One hand, pulling 400 N at most, 50 mm from the end of a lever no longer than 500 mm from its pivot, has to bring 125 N m to a hoist's change gear. This front shell turns on the gear's 76 mm journal and covers its teeth, which are 96 mm across and centred 13 mm behind the shell's front face; a back plate closes its head 26 mm behind that face, with tapped M8 spacers 67 mm to each side of the pivot. A 12 mm selector shaft stands 74.5 mm along the arm and shares a pawl thrust of 4.7 kN between shell and plate, six 3 mm rivets hold a nameplate, and a rubber grip with a cavity of 58 x 23 mm, 137 mm deep, adds 6 mm to the length. It is handled with gloves outdoors, our deburring tumbler takes nothing over 400 mm, and we make 6,000 a year.

The shell ends 424 mm from the pivot, 430 with the grip. The hand then works at 380 mm and pulls 125 / 0.38 = 330 N, which leaves a reserve below 400.

I draw it as a tray, 25 mm deep, from 2.5 mm DC01. The rim makes it stiff: beside the selector, where the bending is greatest, 400 N × 305 mm / 8,700 mm³ gives only about 14 MPa. The selector's hole takes half the pawl's thrust, 2,350 N / (12 × 2.5 mm²) = 78 MPa. Inside radii are 5 mm, two thicknesses, so the sheet doesn't tear in drawing.

The head widens to 178 mm, with a 22 mm radius round each bolt, so the spacers fit inside the rim. The arm's end is 60 x 25 mm, 1 mm larger all round than the grip's cavity, and holds the rubber tight.

Over its whole length the shell measures 488 mm, too long for the tumbler. Both edges of the trimmed rim therefore get a 0.4 mm chamfer on the mill, or they would cut gloves.

CAD program (CadQuery, mm):

```python
"""Lever."""

import math
import cadquery as cq

SHEET = 2.5
DISC_D = 76
LEVER_L = 430
LEVER_DEPTH = 25
LEVER_BORE = DISC_D + 0.4
EDGE_BREAK = 0.4  # on both edges of the lever's trimmed rim
LEVER_HEAD = [(-82, 0, 63), (-1, 101, 22), (48, 47, 60)]
LEVER_HALF = LEVER_HEAD + [(190, 46.5, 100), (286, 30, 60), (LEVER_L - 6, 30, 13)]
FRONT_BOLTS = [(0, 67), (0, -67)]
SELECTOR_X = 74.5
SELECTOR_D = 28
SELECTOR_SHAFT = 12
EMBOSS_H = 1.5
NAMEPLATE_RIVETS = [(x, s * y) for x, y in ((100.5, 32.5), (158, 32), (216.5, 25)) for s in (1, -1)]


def both(half):
    """Corners on one side of an axis, and their mirror images."""
    other = [(x, -y, r) for x, y, r in half]
    return [*half, *(c for c in other[::-1] if c not in half)]


def outline(corners, z):
    """A polygon of corners (x, y, radius), drawn at height z."""
    points, ends = [cq.Vector(x, y) for x, y, _ in corners], []
    for corner, before, at, after in zip(corners, points[-1:] + points, points, points[1:] + points):
        a, b = (before - at).normalized(), (after - at).normalized()
        cut = corner[2] / math.tan(a.getAngle(b) / 2)
        ends.append((at + a * cut, at + b * cut))
    wire = cq.Workplane("XY", origin=(0, 0, z)).moveTo(ends[-1][1].x, ends[-1][1].y)
    for start, end in ends:
        wire = wire.lineTo(start.x, start.y).tangentArcPoint((end.x, end.y), relative=False)
    return wire.close()


def tray(half, depth, inset):
    """The solid that a lever shell is drawn over or into, floor down."""
    profile = outline(both(half), inset)
    if inset:
        profile = profile.offset2D(-inset)
    return profile.extrude(depth - inset).faces("<Z").edges().fillet(3 * SHEET - inset)


def lever_side(inside):
    """Floor down: the outer or the inner side of the lever, with the boss that carries the selector."""
    boss = cq.Solid.makeCone(
        SELECTOR_D / 2 + 0.5 - 0.7 * inside,
        SELECTOR_D / 2 + 3 - 0.7 * inside,
        EMBOSS_H,
        pnt=cq.Vector(SELECTOR_X, 0, SHEET * inside - EMBOSS_H),
    )
    return tray(LEVER_HALF, LEVER_DEPTH + inside, SHEET * inside).union(cq.Workplane(obj=boss))


SELECTOR_HOLE = (SELECTOR_SHAFT + 0.2, [(SELECTOR_X, 0)])
LEVER_HOLES = [(LEVER_BORE, [(0, 0)]), SELECTOR_HOLE, (9, FRONT_BOLTS), (3.2, NAMEPLATE_RIVETS)]

lever = lever_side(False).cut(lever_side(True))
lever = lever.faces(">Z").edges().chamfer(EDGE_BREAK)
top = cq.Workplane("XY", origin=(0, 0, LEVER_DEPTH))
for d, places in LEVER_HOLES:
    lever = lever.copyWorkplane(top).pushPoints(places).hole(d)

result = lever
```
